Two half shells cover the motor in a prosthetic thumb; this is the one on the -x side. Origin: the thumb's flexion axis at mid-width; y toward the pad, z toward the tip.

- The mirrored half meets it at x = 0.
- Inner frame: cheek's outer face at x = -7.2, 1 mm sheet, with an M1.6 thread at (y -17.5, z 46) and a 2 mm hole at (-17.5, 52). The frame's back is at y = -24.5, up to z = 56, with a flat wire lead about 1 mm thick on it.
- Moving links inside, with their outer faces 5.8 mm from mid-width, reach y = -7.7 at the sleeve's lower end when the thumb is fully open.
- Last thumb segment, 17 mm wide, starts at z = 64.4 when straight. As the thumb closes it bends 21 degrees toward the pad, and its narrower lower part dips into the sleeve's end.
- A silicone boot is stretched over the lower end up to z = 39. Its groove, 0.7 mm deep, lies between z = 34.6 and 36.4, and it must not creep off.
- Visible, gripped, sweaty; light.
- 2,000 a year.

A thin shell with bosses inside, needed 2,000 times a year and gripped hard, suits die casting in A380. The wall is 1.2 mm to save weight, and satin nickel protects it from sweat. The half is drawn sideways out of the die, so its end faces lean slightly for draft.

Together the halves form a rounded oval, 20 x 23 mm at the lower end and about 19 x 21 mm at z = 62.8, which leads into the last segment and stops about 1.6 mm short of it when that is straight. Fully bent, the segment would pass a sharp inner edge on the pad side with less than 0.2 mm, too little for a casting; a 0.3 mm chamfer on that edge leaves over 0.35 mm. At least 2 mm stays free behind the middle of the frame's back for the wires. At the lower end the inner wall lies at y = -6.5 in the middle, but beside the links, at x = -5.8, a plain wall would curve back to about -7.55. That would leave the links of the open thumb only 0.15 mm, which the casting's tolerance can use up, so they might rub. A recess therefore sinks the inner wall 0.3 mm deeper there, to y = -7.25, which leaves the links 0.45 mm toward the pad and 0.4 mm at their sides. It slopes as the open links do, and runs out by z = 48 without a step. At its outer corner about 0.95 mm of wall stays.

One boss reaches in to the cheek and takes an M1.6 x 2.5 screw, with 1.4 mm under its head, so that the screw fills the 1 mm thread. A 1.8 mm peg in the second hole stops the half from turning about that screw.

A bead 0.7 mm high runs round the outside and fills the boot's groove. The back edge is scooped at the upper end.

The part in CadQuery (millimetres):

```python
"""Front sleeve."""

import math
import cadquery as cq

DRAFT = 1.5
SHEET = 1.0  # links and thumb frame
CLEARANCE = {1.6: 1.8, 2: 2.2, 2.2: 2.4, 2.5: 2.7, 3: 3.2}
CHANNEL_GAP = 12.4
SLEEVE = [(33, 10, -28.3, -5.3), (40, 9.8, -28, -5.8), (57, 9.6, -27.7, -6.3), (62.8, 9.4, -27.4, -6.5)]
SLEEVE_SCOOP = [(-30, 60), (-25.2, 60.6, 1.5), (-23.6, 64), (-30, 64)]
SLEEVE_WALL, SLEEVE_FULLNESS, SLEEVE_SCREW, SLEEVE_PEG = 1.2, 3.3, (-17.5, 46), (-17.5, 52)
BOOT_BEAD = (0.7, 34.6, 36.4)
LINK_RECESS = [(-12, 31), (-6.9, 31), (-8.6, 50), (-12, 50)]  # side view at mid-width; it slopes as the open thumb's links do
END_CHAMFER_Z = 62.3  # where the upper inner edge's chamfer starts, 0.3 under the leaning end face beside the last segment


def polar(radius, angle):
    return radius * math.cos(math.radians(angle)), radius * math.sin(math.radians(angle))


def plus(a, b):
    return tuple(p + q for p, q in zip(a, b))


def wide(corners, width=120):
    """Extrudes a front view polygon to both sides of its plane."""
    return cq.Workplane("XZ").polyline(corners).close().extrude(width / 2, both=True)


def boss(at, diameter, height, draft=DRAFT):
    """A drafted boss or cored pocket: diameter at its free end at, growing along +x."""
    top = diameter / 2 + height * math.tan(math.radians(draft))
    return cq.Workplane(cq.Solid.makeCone(diameter / 2, top, height, cq.Vector(*at), cq.Vector(1, 0, 0)))


def row_at(rows, share):
    """The row at a share of the way along, on curves that pass through the given rows and never overshoot them."""
    steps = [math.hypot(b[0] - a[0], max(abs(v - u) for u, v in zip(a[1:5], b[1:5]))) for a, b in zip(rows, rows[1:])]
    rates = [[(v - u) / step for u, v in zip(a, b)] for a, b, step in zip(rows, rows[1:], steps)]
    slopes = [rates[0], *([2 * p * q / (p + q) if p * q > 0 else 0 for p, q in zip(a, b)] for a, b in zip(rates, rates[1:])), rates[-1]]
    run, k = share * sum(steps), 0
    while k < len(steps) - 1 and run > steps[k]:
        run, k = run - steps[k], k + 1
    t, step = run / steps[k], steps[k]
    return [(1 + 2 * t) * (1 - t) ** 2 * a + t * (1 - t) ** 2 * step * p + t * t * (3 - 2 * t) * b + t * t * (t - 1) * step * q
            for a, b, p, q in zip(rows[k], rows[k + 1], slopes[k], slopes[k + 1])]


def halving(too_low, low, high):
    for _ in range(30):
        middle = (low + high) / 2
        low, high = (middle, high) if too_low(middle) else (low, middle)
    return low


def on_row(row, angle):
    """The point of a row's outline at an angle from +x toward the palm. Both halves lean in from the widest line, for draft."""
    z, x0, x1, y0, y1, widest, back, palm = row
    u, v = polar(1, angle)
    depth, power = (y1 - widest, palm) if v > 0 else (widest - y0, back)
    reach = (abs(u) ** power + abs(v) ** power) ** (-1 / power)
    half = (x1 - x0) / 2 - abs(v) * reach * depth * math.tan(math.radians(DRAFT))
    return cq.Vector((x0 + x1) / 2 + half * reach * u, widest + depth * reach * v, z)


def level(rows, z):
    return row_at(rows, halving(lambda share: row_at(rows, share)[0] < z, 0, 1))


def hoop(row, count=14):
    """A row's outline, as two splines that meet without a crease."""
    step = 180 / count
    return cq.Wire.assembleEdges([
        cq.Edge.makeSpline([on_row(row, start + step * k) for k in range(count + 1)],
                           tangents=[(on_row(row, end + 0.5) - on_row(row, end - 0.5)) * step for end in (start, start + 180)],
                           parameters=list(range(count + 1)), scale=False)
        for start in (90 + step / 2, 270 + step / 2)])


def skin(rows, depth=0.0, sections=18):
    """The smooth solid through rows, or the one that lies a depth under it."""
    hoops = []
    for k in range(sections):
        share = k / (sections - 1)
        row, before, after = (row_at(rows, s) for s in (share, max(share - 0.02, 0), min(share + 0.02, 1)))
        for i, inward in zip(range(1, 5), (1, -1, 1, -1)):
            row[i] += inward * depth * math.hypot(1, (after[i] - before[i]) / (after[0] - before[0]))
        hoops.append(hoop(row))
    return cq.Workplane(cq.Solid.makeLoft(hoops))


def sleeve_rows(rows=SLEEVE):
    """Full rows from (z, half width, back, palm side)."""
    return [(z, -half, half, y0, y1, (y0 + y1) / 2, SLEEVE_FULLNESS, SLEEVE_FULLNESS) for z, half, y0, y1 in rows]


def sleeve_skin(depth=0.0):
    rows = [(SLEEVE[0][0] - 1, *SLEEVE[0][1:]), *SLEEVE[1:-1], (SLEEVE[-1][0] + 1, *SLEEVE[-1][1:])] if depth else SLEEVE
    return skin(sleeve_rows(rows), depth, sections=10)


def boot_bead():
    height, low, high = BOOT_BEAD
    row = level(sleeve_rows(), low)
    rim = hoop(plus(row, (-1, -height, height, -height, height, 0, 0, 0)))
    bead = cq.Workplane(cq.Solid.extrudeLinear(rim, [], cq.Vector(0, 0, high - low + 2)))
    return bead.intersect(wide([(-12, low + 0.3), (0, low), (12, low + 0.3), (12, high - 0.3), (0, high), (-12, high - 0.3)]))


def end_chamfer():
    """A plug that widens by 45 degrees, and breaks the upper inner edge for the bent last segment."""
    row = level(sleeve_rows(), END_CHAMFER_Z)
    return cq.Workplane(cq.Solid.makeLoft([hoop(plus(row, (rise, depth, -depth, depth, -depth, 0, 0, 0)))
                                           for rise, depth in ((-1, SLEEVE_WALL + 1), (1, SLEEVE_WALL - 1))]))


def sleeve_scoop():
    """The scoop in the upper end; its second corner's third number rounds it."""
    first, (u, v, radius), third, last = SLEEVE_SCOOP
    corner = cq.Vector(u, v)
    toward = (corner - cq.Vector(*first)).normalized()
    away = (cq.Vector(*third) - corner).normalized()
    setback = radius * math.tan(toward.getAngle(away) / 2)
    start, end = corner - toward * setback, corner + away * setback
    return (
        cq.Workplane("YZ", origin=(-0.5, 0, 0))
        .moveTo(*first)
        .lineTo(start.x, start.y)
        .tangentArcPoint((end.x, end.y), relative=False)
        .lineTo(*third)
        .lineTo(*last)
        .close()
        .extrude(12, taper=-3)
    )


SLEEVE_SEAT = CHANNEL_GAP / 2 + SHEET + 1.4

cheek = CHANNEL_GAP / 2 + SHEET
y, z = SLEEVE_SCREW
room = (
    sleeve_skin(SLEEVE_WALL)
    .cut(boss((cheek, y, z), 6, 4, draft=3))
    .cut(boss((cheek - SHEET, *SLEEVE_PEG), 1.8, 4, draft=2))  # peg in the frame's cheek
)

link_recess = (
    cq.Workplane("YZ", origin=(-0.5, 0, 0))
    .polyline(LINK_RECESS).close()
    .extrude(CHANNEL_GAP / 2 + 0.5, taper=DRAFT)  # narrows outward, so that the core draws
)

half = (
    sleeve_skin()
    .union(boot_bead())
    .intersect(cq.Workplane("YZ").rect(200, 200).extrude(20))
    .cut(room)
    .intersect(wide([(-1, SLEEVE[0][0] + 0.05), (12, SLEEVE[0][0] + 0.4), (12, SLEEVE[-1][0] - 0.4), (-1, SLEEVE[-1][0] - 0.05)]))
    .cut(sleeve_scoop())
    .cut(link_recess)
    .cut(end_chamfer())
    .cut(boss((SLEEVE_SEAT, y, z), 3.6, 3, draft=3))
    .cut(cq.Workplane("YZ").moveTo(y, z).circle(CLEARANCE[1.6] / 2).extrude(20))
)

result = half.mirror("YZ")
```
